The lid of a mains power supply is earthed steel, and a heat sink at about 340 V stands right beside its folded lip. This part insulates the two. It should also stop cooling air from slipping past over the top of the components.

Coordinates: x from the case's left side, y from its fan end, z from its underside.

- Lid: underside z = 39.1; left lip's inner face x = 1.6, lower edge z = 32.4.
- Heat sink: x = 3.5 to 21, y = 44 to 121.2, top z = 34.6. Cover both its ends by at least 2 mm.
- Another insulating film covers the case's left wall up to z = 32.
- Lying capacitor: x = 40 to 65, top z = 30.6, rear end y = 124. A transformer's core starts at y = 130; its coil, top z = 28.1, at y = 124.5.
- A choke reaches z = 36.6.
- Air flows from high y toward the fan.
- V0 material. 200,000 a year.

The sink's fins are only 1.9 mm from the lip, so air alone isn't enough. I put polycarbonate film between them, V0 and 0.25 mm thick, die cut and folded.

The film lies flat under the lid out to x = 63 and folds down over the lip's inner face to z = 28. That is 4.4 mm below the lip's edge and 4 mm below the top of the wall's own film, so the two overlap in height. Lengthwise the side flap runs from y = 41 to 124, past the sink's ends by 3.0 and 2.8 mm.

The same piece steers the air. At y = 125 a second flap, from x = 23 to 63, hangs down to z = 31.3 in the gap between the capacitor and the transformer's core. It shuts the space above the capacitor and leaves the left side open below z = 35, where the fins are. The fins end at z = 34.6 and the film's underside is at z = 38.85, so if the flap stopped at x = 23, air would slip past over the sink through a gap of 4.25 mm. The flap therefore runs on to the left from x = 23 to x = 3. It hangs 3.7 mm behind the fins, so with an edge level with their top the air would only duck under it and rise again. On that stretch it therefore folds toward the fan, with its underside at z = 35, and lies over the top fin as far as y = 118. That laps the fin by 3.2 mm and leaves 0.4 mm open above it. A slit at x = 23 lets this stretch fold while the other hangs straight. Making it part of the liner costs one more fold and the slit, and no extra part.

The model, in OpenSCAD:

```openscad
// Top liner.

$fn = 96;

H = 40.2;
T = 0.8;  // sheet, and its inner bend radius
RECESS_DEPTH = 0.3;
// insulation round the mains side
LINER_T = 0.25;
LINER_R = 0.55;
// it laps both ends of the live heat sink
TOP_LINER_Y = [41, 125];
TOP_LINER_RIGHT = 63;
TOP_LINER_FOOT = 28;
// a flap of the top liner turns the air into the fins
BAFFLE_LEFT = 23;
BAFFLE_FOOT = 31.3;
// left of that, the flap folds toward the fan over the top fin
HOOD_LEFT = 3;
HOOD_END = 118;
HOOD_FOOT = 35;
SLIT = 0.1;  // a plain cut between the two stretches

left = 2 * T;
top = H - T - RECESS_DEPTH;
near = TOP_LINER_Y[0];
far = TOP_LINER_Y[1];
back = far + LINER_T / 2;  // outside of the flap
hood_right = BAFFLE_LEFT - SLIT;

outer_r = LINER_R + LINER_T;

// points of an arc about c, from angle a to angle b
function arc(c, r, a, b) =
    let (steps = $fn / 4)
    [for (i = [0:steps]) let (t = a + (b - a) * i / steps) c + r * [cos(t), sin(t)]];

module sheet() {
    bend = [left + outer_r, top - outer_r];
    translate([0, far - 1, 0])
        rotate([90, 0, 0])
            linear_extrude(far - 1 - near)
                polygon(concat(
                    [[left, TOP_LINER_FOOT]],
                    arc(bend, outer_r, 180, 90),
                    [[TOP_LINER_RIGHT, top], [TOP_LINER_RIGHT, top - LINER_T]],
                    arc(bend, LINER_R, 90, 180),
                    [[left + LINER_T, TOP_LINER_FOOT]]
                ));
}

module baffle() {
    bend = [back - outer_r, top - outer_r];
    translate([BAFFLE_LEFT, 0, 0])
        rotate([90, 0, 90])
            linear_extrude(TOP_LINER_RIGHT - BAFFLE_LEFT)
                polygon(concat(
                    [[far - 2, top]],
                    arc(bend, outer_r, 90, 0),
                    [[back, BAFFLE_FOOT], [back - LINER_T, BAFFLE_FOOT]],
                    arc(bend, LINER_R, 0, 90),
                    [[far - 2, top - LINER_T]]
                ));
}

module hood() {
    upper_bend = [back - outer_r, top - outer_r];
    lower_bend = [back - outer_r, HOOD_FOOT + outer_r];
    translate([HOOD_LEFT, 0, 0])
        rotate([90, 0, 90])
            linear_extrude(hood_right - HOOD_LEFT)
                polygon(concat(
                    [[far - 2, top]],
                    arc(upper_bend, outer_r, 90, 0),
                    arc(lower_bend, outer_r, 0, -90),
                    [[HOOD_END, HOOD_FOOT], [HOOD_END, HOOD_FOOT + LINER_T]],
                    arc(lower_bend, LINER_R, -90, 0),
                    arc(upper_bend, LINER_R, 0, 90),
                    [[far - 2, top - LINER_T]]
                ));
}

union() {
    sheet();
    baffle();
    hood();
}
```
